An optical encoder on a motor's rear face needs a housing that keeps dust and stray light from its code disc and lines up the parts round it; 1,200 a year. Measured from that face, there is a centring boss 27.94 mm across and 2 high, a lamp board (40.6 across) from 2.5 to 3.5, the disc (40 across, 2,500 rpm) from 5.7 to 6.0, a slotted mask (43.3 across, 0.3 thick) from 6.5, and a detector board from 9. Boards and mask have notches at 15, 125 and 305 degrees, a little over 2 mm wide, that reach in to radii of 18.8, 20.5 and 20.2 from lamp board to detector board. M2.5 threads lie at 45 and 225 degrees on radius 26.5, two 0.9 mm wires run from lamp board to detector board at 90, and a cover leaves 62 mm across, but only 47 at 135 and 315 degrees.

Everything optical that stands still has to share one centre and one angle, so one moulding locates it all. Black PBT with glass stops light and, unlike nylon, hardly swells with moisture.

The case is a ring 46 mm across and 9 high. Its 2.5 mm floor fits over the motor's boss and carries the lamp board. The 41 mm bore gives the disc 0.5 mm all round, and a ledge at 6.5 mm holds the mask 0.5 mm behind the disc. The detector board closes the rim.

Keys 2 mm wide at 15, 125 and 305 degrees enter the notches. Their uneven spacing allows only one position. The upper ones stand 1.2 mm above the rim to reach into the detector board.

Two ears take the screws and stay within 60 mm across. A notch at the top, 2.5 mm wide at its foot, lets the wires out. Its sides lean by 5 degrees, so the mould's halves can shut on each other there without a slide.

The model, in build123d:

```python
"""Encoder case. The dust ring round the code disc; it carries both boards and the mask on its keys."""

import math
from build123d import *

TOP = 90
CLEAR = {2.5: 2.9, 3: 3.4, 4: 4.5, 5: 5.5}
TAIL_HUB_D = 28
CASE_D, CASE_BORE, CASE_H, CASE_FLOOR, LEDGE_D, LEDGE_Z, CASE_DRAFT = 46, 41, 9, 2.5, 43.5, 6.5, 0.15
EAR_PCD = 53
EAR_D = 7
EAR_ANGLES = (45, 225)
WIRE_NOTCH, NOTCH_LEAN = (2.5, 8), 5  # the mould's halves shut on each other along the notch's leaning sides
KEY_ANGLES, KEY_W, KEY_R, LOW_KEY_R, KEY_PROUD = (15, 125, 305), 2, 20.6, 19.3, 1.2  # three unevenly spaced keys centre and clock the mask and both boards
EMITTER_T = 1
CASE_IN = [(TAIL_HUB_D + 0.15, 0), (TAIL_HUB_D + 0.25, CASE_FLOOR), (CASE_BORE, CASE_FLOOR), (CASE_BORE + 0.2, LEDGE_Z), (LEDGE_D, LEDGE_Z), (LEDGE_D + 0.1, CASE_H)]
UP = (Align.CENTER, Align.CENTER, Align.MIN)


def polar(r, angle):
    return r * math.cos(math.radians(angle)), r * math.sin(math.radians(angle))


def bolt_circle(pcd, angles):
    return [polar(pcd / 2, a) for a in angles]


def half_section(outside, inside=None):
    """The sketch of a turned piece, with its chamfers and radii."""
    points = [*outside, *reversed(inside or [(0, outside[0][1]), (0, outside[-1][1])])]
    with BuildSketch(Plane.XZ) as sketch:
        Polygon(*[(d / 2, z) for d, z, *_ in points], align=None)
        for d, z, *edge in points:
            if edge and edge[0]:
                corner = sketch.vertices().sort_by_distance((d / 2, z))[0]
                chamfer(corner, edge[0]) if edge[0] > 0 else fillet(corner, -edge[0])
    return sketch.sketch


def face_at(z, way=1):
    return Location((0, 0, z), (0, 0, 0) if way > 0 else (0, 180, 0))


def spots(pcd, angles, z, way=1):
    """Places on a bolt circle, on a face that looks rearward (1) or forward (-1)."""
    return [Pos(*p) * face_at(z, way) for p in bolt_circle(pcd, angles)]


def eared(grow=0, z=0):
    """The outline of the encoder's case and of its board."""
    with BuildSketch(Plane.XY.offset(z)) as sketch:
        Circle(CASE_D / 2 + grow)
        SlotCenterToCenter(EAR_PCD, EAR_D + 2 * grow, rotation=EAR_ANGLES[0])
        fillet([v for v in sketch.vertices() if abs(math.hypot(v.X, v.Y) - CASE_D / 2 - grow) < 0.01 and abs(v.Y) > 1], 2.5)
    return sketch.sketch


def key_bars(r, width, z=0, reach=CASE_D, corner=0):
    """A bar at each of the case's keys, from radius r outward."""
    with BuildSketch(Plane.XY.offset(z)) as sketch:
        with Locations(*[Rot(0, 0, a) * Pos((r + reach) / 2, 0) for a in KEY_ANGLES]):
            RectangleRounded(reach - r, width, corner) if corner else Rectangle(reach - r, width)
    return sketch.sketch


def wire_notch():
    """The way for the emitter board's wires through the case's wall."""
    with BuildPart() as notch:
        with BuildSketch(Plane.XY.offset(CASE_FLOOR + EMITTER_T)):
            with Locations(polar(CASE_D / 2, TOP)):
                Rectangle(*WIRE_NOTCH)
        extrude(amount=CASE_H, taper=-NOTCH_LEAN)
    return notch.part


with BuildPart() as case:
    loft([eared(-CASE_DRAFT), eared(0, CASE_H)], ruled=True)
    revolve(half_section(CASE_IN), Axis.Z, mode=Mode.SUBTRACT)
    extrude(key_bars(LOW_KEY_R, KEY_W, CASE_FLOOR, KEY_R + 1), EMITTER_T, taper=1)
    extrude(key_bars(KEY_R + 0.05, KEY_W, LEDGE_Z, KEY_R + KEY_W), CASE_H + KEY_PROUD - LEDGE_Z, taper=0.6)
    with Locations(*spots(EAR_PCD, EAR_ANGLES, 0)):
        Cone(CLEAR[2.5] / 2, CLEAR[2.5] / 2 + CASE_DRAFT, CASE_H, align=UP, mode=Mode.SUBTRACT)
    add(wire_notch(), mode=Mode.SUBTRACT)

result = case.part
```
